This part is the mouth of a clear PET media bottle. Heights are from its lower face, which rests on the body, 36 mm across.

- Body: its cone enters from below, 34 mm across at 0 and 30.5 at 4 mm, and ends in a flat edge with a 28.5 mm bore. The joint takes 3.1 N m, without adhesive.
- Fork: 3 mm thick, 38 mm slot, top face at 3.3 mm; lifts 5.7 N.
- Cap: 38-430 thread (crest 37.2, pitch 4.23, one start, right hand), top at 19.5 mm, two turns engaged. It stops on the rim at 31 mm with 340 N, on a ring 30.9 to 32.7 mm across. Its skirt ends at 7.5 mm. Its 29.3 mm bead (+0.10/-0.06) goes 3.2 mm deep and needs 0.2 mm of interference.

A 20 mm pipette must pass, and drips must not run down. Our presses cannot run PET. Gamma sterilised; -40 to 50 °C; 1,000,000 a year.

The seal decides the process: a bore that a bead must fit within a tenth has to form on a core. So I injection mould the neck, in clear copolyester, which is close enough to PET to be laser-welded to the body's cone.

One core makes rim, lead and bore without a seam. The bore is 29 mm at the mouth and tapers 0.5 degrees a side to meet the body flush at 28.5 mm. Held to ±0.08 mm, it leaves the bead at least 0.20 mm of interference.

Two splits form the outside. The ring for the fork is 42.9 mm across its rounded edge, with a flat underside. Above it the wall is about 2.4 mm before the thread is added; the thread is drawn plain at 37.5 mm for a crest of 37.2 mm. The collar narrows by 0.4 mm a side under a 0.8 mm lip that cuts off the drop. That leaves 1.9 mm, where 340 N over 184 mm² gives 1.8 MPa.

CAD program (build123d, mm):

```python
"""Neck. Levels such as RIM_Z count from the bottle's base; the sketch lowers them by SEAM_Z, so the solid's lower face is at 0."""

from math import radians, tan
from build123d import *

BORE_DRAFT = 0.5
BORE_TAPER = tan(radians(BORE_DRAFT))
WALL = 1
CAP_Z = 145.5
SEAT_H = 23.5
FOOT_D = 36
RING_Z, RING_D, RING_TOP_D, RING_T, RING_R = 141.3, 43.5, 41, 1.7, 0.3
NECK_D, NECK_R = 33.6, 1.5
RIM_Z = CAP_Z + SEAT_H
BORE, LEAD_H, LEAD_ANGLE = 29, 0.8, 20  # the mouth's lead, at this angle to the axis, guides in the cap's bead
LIP_H, LIP_STEP, COLLAR_H = 0.8, 0.4, 8  # the pouring collar narrows under a lip that cuts off the drop
LEAD = LEAD_H * tan(radians(LEAD_ANGLE))
SEAM_Z, SEAM_LAND, THROAT_Z = 138, 1, 142
THROAT_D = BORE - 2 * (RIM_Z - LEAD_H - THROAT_Z) * BORE_TAPER
SCARF = [(FOOT_D / 2, SEAM_Z), (FOOT_D / 2 - SEAM_LAND, SEAM_Z), (THROAT_D / 2 + WALL, THROAT_Z)]
THREAD_D = 37.5
PITCH = 4.23
TURNS = 2
RIDGE_W = 2.5  # the plain length takes in the ridge's own width, which adds no turn
THREAD_TOP = RIM_Z - 11.5
THREAD_END = THREAD_TOP - TURNS * PITCH - RIDGE_W

root, crest, ring_top = NECK_D / 2, THREAD_D / 2, RING_Z + RING_T
rounds = {(FOOT_D / 2, RING_Z): RING_R, (RING_D / 2, RING_Z): RING_R, (RING_TOP_D / 2, ring_top): RING_R, (root, ring_top): NECK_R}
with BuildPart() as neck:
    with BuildSketch(Plane.XZ.shift_origin((0, 0, -SEAM_Z))) as section:
        Polygon(
            (THROAT_D / 2, THROAT_Z), *reversed(SCARF),  # welded cone
            *rounds,  # support ring
            (root, THREAD_END - (crest - root) / 2), (crest, THREAD_END), (crest, THREAD_TOP), (root, THREAD_TOP + crest - root),  # thread
            (root, RIM_Z - COLLAR_H), (root - LIP_STEP, RIM_Z - LIP_H - LIP_STEP), (root, RIM_Z - LIP_H), (root, RIM_Z),  # collar and lip
            (BORE / 2 + LEAD, RIM_Z), (BORE / 2, RIM_Z - LEAD_H), align=None)  # mouth
        for corner, radius in rounds.items():
            fillet(section.vertices().sort_by_distance(corner)[0], radius)
    revolve()

result = neck.part
```
